Where a climbing chair's rubber belt rises at the tail, it meets the first stair edge between a roller and the drive sprocket. Something must stop it being pushed in there. Each of the two belts needs one such part along either edge: 800 a year.

From the roller's axis, rearward and up:
- roller radius 37 mm; sprocket axis at 135 and 94 mm, radius 46.7 mm; the belt's inner face is tangent to both and rises at 31.5 degrees;
- two spacers at (57, 25) and (88, 44) mm, each with a 26 mm seat 15.3 mm long next to the side plate;
- 54 mm between side plates, with 20 mm wide belt lugs running midway.

Take 640 N from the stair's edge on each part, at 0.17 m/s, with rain and grit.

A stair edge pushes the belt against this piece while the belt moves, so it has to slide well when wet. Acetal does. Milled from planed 15 mm plate, since a laser's cut would taper at this thickness and spoil the holes' fit, it clears the lugs by 2 mm and floats by 0.3 mm on the spacers' seats.

The working edge follows the belt's 31.5 degree line for about 111 mm. Its ends are scooped 2 mm clear of roller and sprocket, so the tips reach in under both and only short lengths of belt go unsupported. The edge eases back 2 mm at each end, so that the belt doesn't catch.

Both spacers lie 28.5 mm above the working edge. Their 26.3 mm holes leave 15 mm of acetal towards the belt, and two of them stop the piece from turning. The body is 48 mm high, which closes the material over the holes as well.

The part in FreeCAD (millimetres):

```python
"""Ramp rail."""

import math

import FreeCAD as App
import Part
from FreeCAD import Vector

RAMP_SPACERS = [(492, 24), (523, 43)]
SPACER_D = 26
BELT_PITCH, CORD = 24, 3  # the belt keeps its pitch at the cords, this far from its inner face
BEND, SPROCKET = (435, -1), (570, 93)
ROLLER_R = 37
TEETH = 13
SPROCKET_R = TEETH * BELT_PITCH / (2 * math.pi) - CORD
RAIL_T = 15


def polar(r, angle, about=(0, 0)):
    return about[0] + r * math.cos(math.radians(angle)), about[1] + r * math.sin(math.radians(angle))


def heading(a, b):
    return math.degrees(math.atan2(b[1] - a[1], b[0] - a[0]))


def pad(corners, height):
    """A closed outline, extruded; a third number rounds that corner."""
    points = [Vector(c[0], c[1], 0) for c in corners]
    solid = Part.Face(Part.makePolygon(points + points[:1])).extrude(Vector(0, 0, height))
    for c in corners:
        if c[2:]:
            middle = Vector(c[0], c[1], height / 2)
            edges = [e for e in solid.Edges if e.CenterOfMass.distanceToPoint(middle) < 0.01]
            solid = solid.makeFillet(c[2], edges)
    return solid


def rail_blank(length, r0, r1, high):
    """Along X from where the belt leaves one wheel to where it meets the next; it reaches in under both."""
    tip0, tip1 = (math.sqrt((r + 2) ** 2 - (r - 7) ** 2) for r in (r0, r1))
    blank = pad([(tip0, 2, 1), (tip0 + 12, 0, 30), (length - tip1 - 12, 0, 30), (length - tip1, 2, 1), (length - tip1, high), (tip0, high)], RAIL_T)
    wheels = [Part.makeCylinder(r + 2, RAIL_T + 2, Vector(x, r, -1)) for x, r in ((0, r0), (length, r1))]
    return blank.cut(wheels)


def make_ramp_rail():
    """Backs the belt where it rises from the bend roller to the sprocket, and meets the first step.
    X runs to the rear and Y up, from a point 435 ahead of the bend roller's axis and 1 above it."""
    span = math.dist(BEND, SPROCKET)
    slope = heading(BEND, SPROCKET) + math.degrees(math.asin((ROLLER_R - SPROCKET_R) / span))
    length = math.sqrt(span ** 2 - (SPROCKET_R - ROLLER_R) ** 2)
    place = App.Placement(Vector(*polar(ROLLER_R, slope - 90, BEND), 0), App.Rotation(Vector(0, 0, 1), slope))
    rail = rail_blank(length, ROLLER_R, SPROCKET_R, 48).transformed(place.toMatrix())
    holes = [Part.makeCylinder((SPACER_D + 0.3) / 2, RAIL_T + 2, Vector(x, y, -1)) for x, y in RAMP_SPACERS]
    return rail.cut(holes)


result = make_ramp_rail()
Part.show(result)
```
